- Keeps hose water out where a round 7 mm cable enters a motor's encoder cover, both along the jacket and under the plastic outlet that holds the cable.
- Zero is the outlet's sole, on the cable's axis.
- Below: the cover's flat seat at -1.6 mm, with a 7.2 mm hole. Metal sleeves hold that gap; they are 3.6 mm thick and stand 8.4 mm to each side.
- Above: the sole, 23.4 x 11.4 mm with 2.5 mm corners. In its middle opens a hexagon pocket, 8.55 mm across flats, narrowing by 0.8 degrees a side. A metal ferrule on the cable fills the pocket from 2.2 mm upward.
- Oil mist, and up to about 100 C.
- 20,000 a year.

The seal has two leak paths to close, under the outlet and along the cable. One moulded piece closes both, and leaves only one seal to thread on the cable. A third path runs down the outlet's two screws, inside their sleeves, and through the cover's threads; the seal can't reach it, so the screws go in with locking compound, which seals the threads. Nitrile resists the oil, and a soft grade of 40 Shore A seals without much force from two small screws.

The flat part is 2 mm thick in a gap of 1.6 mm, so it is squeezed by a fifth. It has the sole's outline, with 3.8 mm holes that clear the sleeves.

The bush stands 2.1 mm above the sole, just short of the ferrule. It is a hexagon 8.85 mm across flats, 0.3 mm more than the pocket, and has the pocket's taper, so pushing the outlet down squeezes it inward. The bore is 6.7 mm, 0.3 mm under the cable. The rubber therefore presses on the jacket all round, even before the outlet is screwed down.

The model, in build123d:

```python
"""Encoder outlet seal. Gasket and cable bush in one; the outlet's pocket squeezes the bush onto the cable."""

import math
from build123d import *

SEAL_T = 2
SEAL_GAP = 1.6
MOULD_R = 0.4
SLEEVE_D = 3.6
SIGNAL_W = 23.4
SIGNAL_L = 11.4
SIGNAL_CORNER = 2.5
SIGNAL_SCREW_X = 8.4
SIGNAL_CABLE_D = 7
SIGNAL_CLAMP_AF = 8.2
SIGNAL_BUSH_H = 2.1
JACKET_SQUEEZE, BUSH_SQUEEZE, FOOT_PLAY = 0.3, 0.3, 0.2
CLAMP_CORNER = 0.8
CLAMP_PLAY = 0.35
POCKET_DRAFT = 0.8


def drafted(sketch, length, angle, end_r=0):
    """The sketch drawn out along z, up or down, narrowing by the draft angle; end_r rounds the far end."""
    prisms = []
    for face in sketch.faces():
        pull = Plane(face.center(), z_dir=(0, 0, math.copysign(1, length)))
        with BuildPart() as prism:
            extrude(face, amount=abs(length), dir=pull.z_dir)
            draft([f for f in prism.faces() if abs(f.normal_at().Z) < 0.1], pull, angle)
            if end_r:
                fillet(prism.faces().sort_by(Axis(pull.origin, pull.z_dir))[-1].edges(), end_r)
        prisms.append(prism.part)
    return prisms


def footprint(width, start, end, corner):
    with BuildSketch() as sole:
        with Locations((0, (start + end) / 2)):
            RectangleRounded(width, end - start, corner)
    return sole.sketch


SIGNAL_HOLES = [(s * SIGNAL_SCREW_X, 0) for s in (-1, 1)]


def hexagon(across_flats, z=0, corner=CLAMP_CORNER):
    """Two of its flats face along y."""
    with BuildSketch(Plane.XY.offset(z)) as outline:
        RegularPolygon(across_flats / 2, 6, major_radius=False)
        fillet(outline.vertices(), corner)
    return outline.sketch


with BuildPart() as seal:
    with BuildSketch(Plane.XY.offset(-SEAL_GAP)):
        add(footprint(SIGNAL_W, -SIGNAL_L / 2, SIGNAL_L / 2, SIGNAL_CORNER))
        with Locations(*SIGNAL_HOLES):
            Circle((SLEEVE_D + FOOT_PLAY) / 2, mode=Mode.SUBTRACT)
    extrude(amount=SEAL_T)
    add(drafted(hexagon(SIGNAL_CLAMP_AF + CLAMP_PLAY + BUSH_SQUEEZE), SIGNAL_BUSH_H, POCKET_DRAFT, MOULD_R))
    Hole((SIGNAL_CABLE_D - JACKET_SQUEEZE) / 2)

result = seal.part
```
